- Job: tie together the two cross pins of a folding leg's thigh at mid-width, so that they don't bend between the thigh's outer plates.
- Datum: the knee pin's axis, on the leg's middle plane. The tail pin is parallel to it, 429.1 mm away. Both are 10 mm in diameter.
- On the knee pin, two actuator eyes leave 20 mm between them. On the tail pin, two others leave 53 mm.
- Near the knee, when the leg folds, two actuator tubes pass on either side with 11 mm between them.
- The tubes of the two actuators on the tail pin have 44 mm between them, and come as near as 30 mm to that pin when the leg folds.
- The shin's knuckle turns about the knee pin. Its floor passes 12.5 mm from the pin's axis, and the part's end must clear it.
- Load: up to 4,700 N of pull from pin to pin.
- The part must be fixed on the knee pin, and carry two 5 mm cables along one edge.
- Used outdoors in rain. 200 a year.

The gaps set the widths: 19.6 mm at the knee, 52.4 mm at the tail, and 10 mm between, where the actuator tubes pass. Such changes of width along one bar suit milling from 6061-T6 at 200 a year.

The bar is 24 mm high. Three slots, each 10 mm high, lighten it and let cable ties through. They leave 14 × 10 = 140 mm², so 4,700 N gives 34 MPa.

Toward the tail the bar spreads into a fork with a triangular window. Only two cheeks, each 11.2 mm thick, hold the tail pin, close beside the actuator eyes that load it. The 30 mm between them carries nothing and is cut away. A web ties the cheeks together ahead of the pin.

Both pin holes have lead-ins. An M4 set screw through the edge fixes the link on the knee pin.

The model, in build123d:

```python
"""Middle link. X from the knee pin to the tail pin, Y across the leg."""

import math
from build123d import *

TAIL_ON_THIGH = (429, 9)
PIN_D = 10
LINK = math.hypot(*TAIL_ON_THIGH)
LINK_H, LINK_T, LINK_KNEE_T, LINK_TAIL_T = 24, 10, 19.6, 52.4
LINK_SLOTS = [(60, 150), (165, 235), (250, 315)]
LINK_FORK, LINK_WINDOW = 325, [(352, 0, 2.5), (412, 15, 3), (412, -15, 3)]
LEAD_IN = 0.5
X, Y, Z = Vector(1, 0, 0), Vector(0, 1, 0), Vector(0, 0, 1)


def outline(corners):
    """A flat face through corners (x, y) or (x, y, radius)."""
    points, ends = [Vector(c[0], c[1]) for c in corners], []
    for k, corner in enumerate(corners):
        p, r = points[k], corner[2] if len(corner) > 2 else 0
        a, b = (points[k - 1] - p).normalized(), (points[(k + 1) % len(points)] - p).normalized()
        half = math.acos(max(-1, min(1, a.dot(b)))) / 2
        t = r / math.tan(half)
        ends.append((p + a * t, p + (a + b).normalized() * (r / math.sin(half) - r) if r else None, p + b * t))
    edges = []
    for k, (start, middle, end) in enumerate(ends):
        if middle is not None:
            edges.append(Edge.make_three_point_arc(start, middle, end))
        if (ends[(k + 1) % len(ends)][0] - end).length > 1e-6:
            edges.append(Edge.make_line(end, ends[(k + 1) % len(ends)][0]))
    face = Face(Wire(edges))
    return face if face.normal_at().Z > 0 else -face


def oblong(x0, x1, y0, y1, r=0):
    return outline([(x0, y0, r), (x1, y0, r), (x1, y1, r), (x0, y1, r)])


def pad(face, start, end, plane=Plane.XY, mode=Mode.ADD):
    """Extrudes a sketch from start to end along its plane's normal."""
    extrude(plane.offset(start) * face, end - start, dir=plane.z_dir, mode=mode)


def pocket(face, start, end, plane=Plane.XY):
    pad(face, start, end, plane, Mode.SUBTRACT)


def bore(at, along, d, depth, mode=Mode.SUBTRACT):
    add(Solid.make_cylinder(d / 2, depth, Plane(Vector(at), z_dir=along)), mode=mode)


def seat(at, along, d, depth):
    """A bore with a lead-in."""
    bore(at, along, d, depth)
    add(Solid.make_cone(d / 2 + LEAD_IN, d / 2, LEAD_IN, Plane(Vector(at), z_dir=along)), mode=Mode.SUBTRACT)


SIDE = Plane((0, 0, 0), x_dir=X, z_dir=-Y)  # sketch x and z, extrude toward -y

r = LINK_H / 2
half = [(-r, LINK_KNEE_T / 2), (r, LINK_KNEE_T / 2), (r + 3, LINK_T / 2, 5), (LINK_FORK, LINK_T / 2, 60), (LINK - 30, 20, 20), (LINK - 15, LINK_TAIL_T / 2), (LINK + r, LINK_TAIL_T / 2)]
with BuildPart() as link:
    pad(outline(half + [(c[0], -c[1], *c[2:]) for c in reversed(half)]), -r, r)
    pad(oblong(-r, LINK + r, -r, r, r), -LINK_TAIL_T, LINK_TAIL_T, SIDE, Mode.INTERSECT)
    pocket(outline(LINK_WINDOW), -r, r)
    pocket(oblong(LINK - 8, LINK + 2 * r, -15, 15, 4), -r, r)
    for start, end in LINK_SLOTS:
        pocket(oblong(start, end, -5, 5, 5), -LINK_T, LINK_T, SIDE)
    for x, width in ((0, LINK_KNEE_T), (LINK, LINK_TAIL_T)):
        seat((x, -width / 2, 0), Y, PIN_D, width)
    bore((0, 0, 0), Z, 4, r)  # M4 set screw

result = link.part
```
